Needed 100 times a year: the piece that grips a 3.175 mm tool shank in a hollow milling spindle turning at up to 60,000 rpm. Measured upwards from the shaft's lower end, its hole starts 7 mm wide, narrows at 10° per side to 5.00 mm at 5.7 mm, and stays 5.00 mm up to 29.5 mm. An M3 screw comes down the shaft from above and pulls upwards; when tight, its tip is at 21 mm. Cutters are 36 mm long, and their tips must always stand 15.7 mm below the shaft's end. Peak torque is 0.035 N m. The tool must run true, and changes often.

The shank must be gripped on centre and always at the same height. The collet is turned from O1 tool steel, slit, hardened to 48 HRC and ground outside on a pin in its bore, so that outside and bore share one axis.

Its 10° cone matches the shaft and stands 1.5 mm out of it. Two crossed slits, 0.4 mm wide and 14 mm long, make four jaws. At the shank, 0.035 N m is 22 N; with a friction of 0.1 that needs 220 N of grip. At 60,000 rpm the jaws, together 1.7 g and centred 2.4 mm off the axis, also throw outwards with about 160 N. So the cone must press with 380 N, which a pull of about 380 × tan 15.7° = 107 N gives. An M3 screw does that easily.

Above the cone the body is ground to 4.99 mm. With 0.01 mm of play over 21 mm, it keeps the cone in line. The 3.175 mm bore ends 20.3 mm above the shaft's end, where the shank butts, so every cutter's tip comes to the same height. An M3 thread follows to the top and holds 6 mm of the screw, whose tip stays clear of the tool.

CAD program (OpenSCAD, mm):

```openscad
// Collet. Its ground body is a close slip fit in the shaft, and keeps the taper in line.
//
// z points up; z = 0 lies 16 mm above the shaft's lower end.

$fn = 96;
eps = 0.01;

FOOT_UP = 1;
SOLE_PLATE_T = 9;
SOLE_BODY_T = 18;
RING_T = 3.5;
SOLE_SEAM = -FOOT_UP - SOLE_PLATE_T;
SOLE_Z = SOLE_SEAM - SOLE_BODY_T;
NOSE_Z = -16;
COLLET_D = 5;
COLLET_TOP = 11;
COLLET_PROUD = 1.5;
TAPER = 10;
TAPER_MOUTH = 7;
COLLET_SLIT = 0.4;
COLLET_SLIT_L = 14;
SHANK = 3.175;  // 1/8 inch tool shank
CUTTER_L = 36;
CUT_DEPTH = 0.2;
TIP_Z = SOLE_Z - RING_T - CUT_DEPTH;
COLLET_BORE_END = TIP_Z + CUTTER_L;
SLIP = 0.01;

// A round piece from its outline of [diameter, z].
module turned(profile) {
    rotate_extrude()
        polygon([for (p = profile) [p[0] / 2, p[1]]]);
}

face = NOSE_Z - COLLET_PROUD;
body = COLLET_D - SLIP;
slope = 2 * tan(TAPER);

module collet() {
    difference() {
        turned([
            [SHANK, face],
            [TAPER_MOUTH + slope * COLLET_PROUD, face],
            [body, NOSE_Z + (TAPER_MOUTH - body) / slope],
            [body, COLLET_TOP - 0.3],
            [body - 0.6, COLLET_TOP],
            [3, COLLET_TOP],
            [3, COLLET_BORE_END],
            [SHANK, COLLET_BORE_END]
        ]);
        for (a = [0, 90])
            rotate([0, 0, a])
                translate([-5, -COLLET_SLIT / 2, face - eps])
                    cube([10, COLLET_SLIT, COLLET_SLIT_L + eps]);
    }
}

collet();
```
